A NEMA 17 motor drives a belt through an 8 mm end plate, but its 24 mm shaft is too long for the cover outside. Design the piece that goes between motor and plate.

- Motor, face at z = 0: pilot 22 x 1.8; four M3 threads, 5 deep, on a 31 mm square; body 42.3 square.
- Plate: a 22.03 bore right through. The M3 screw heads sit 4 mm below its outer face.
- Beyond the plate's outer face: the pulley's set screw is at 1.8, the pulley ends at 11.4 and the cover starts at 12.5.
- Room round the shaft: 22 mm up, down and to the sides.

The motor's 0.2 N m and the belt's pull pass through the joint, and the shaft must stay centred. One per machine, 400 a year.

The thickness decides everything else. Without a spacer the shaft would stand 24 − 8 = 16 mm out and hit the cover at 12.5. With 6 mm it stands 10 out: past the set screw, inside the pulley and 2.5 clear of the cover. M3 x 14 screws then pass 4 mm of plate and 6 mm of spacer, and grip 4 mm in the motor.

It is milled from 8 mm 6061 plate, which leaves a spigot 22 across and 2 high to centre it in the plate. On the other side a recess of 22.03, 2.1 deep, takes the motor's pilot, so shaft and bore stay in line without relying on the screws.

The outline is the motor's own 42.3 square with 4 mm corner chamfers, which fits the room. A 13.5 hole clears the shaft.

The model, in build123d:

```python
"""Motor spacer. The motor's face is at z = 0; the spigot enters the end plate."""

from build123d import *

PLATE = 8
SEAT_FIT, SPIGOT_ROOM = 0.03, 0.3  # play round a spigot, and under its end
LEAD_IN = 0.4
CLEAR = {3: 3.4, 4: 4.5, 5: 5.5, 6: 7}  # ISO 273; coarse for M6
MOTOR_W = 42.3
MOTOR_HOLES = 31
PILOT_D = 22
PILOT_H = 1.8
PILOT_SEAT_D = PILOT_D + SEAT_FIT
BELL_CORNER = 4
MOTOR_SPACER = 6  # sets the motor back, so that its shaft ends inside the cover
END_THROUGH_D = 13.5
MOTOR_SQUARE = [(i * MOTOR_HOLES / 2, j * MOTOR_HOLES / 2) for i in (-1, 1) for j in (-1, 1)]
UP, DOWN = (Align.CENTER, Align.CENTER, Align.MIN), (Align.CENTER, Align.CENTER, Align.MAX)


def top(points, z=PLATE):
    """Places on a plate's upper face."""
    return [Location((x, y, z)) for x, y in points]


def under(points, z=0):
    """Places on a plate's lower face, looking out of it."""
    return [Location((x, y, z), (180, 0, 0)) for x, y in points]


def holes(places, d, depth, lead_in=0):
    """Flat-bottomed holes into the piece being built, with a 45 degree lead-in."""
    with Locations(*places):
        Cylinder(d / 2, depth, align=DOWN, mode=Mode.SUBTRACT)
        if lead_in:
            Cone(d / 2, d / 2 + lead_in, lead_in, align=DOWN, mode=Mode.SUBTRACT)


def motor_square(corner):
    with BuildSketch() as square:
        Rectangle(MOTOR_W, MOTOR_W)
        chamfer(square.vertices(), corner)
    return square.sketch


with BuildPart() as spacer:
    extrude(motor_square(BELL_CORNER), MOTOR_SPACER)
    Cylinder(PILOT_D / 2, PLATE, align=UP)
    chamfer(spacer.edges().group_by(Axis.Z)[-1], LEAD_IN)
    holes(top([(0, 0)]), END_THROUGH_D, PLATE)
    holes(under([(0, 0)]), PILOT_SEAT_D, PILOT_H + SPIGOT_ROOM, LEAD_IN)
    holes(top(MOTOR_SQUARE), CLEAR[3], PLATE)

result = spacer.part
```
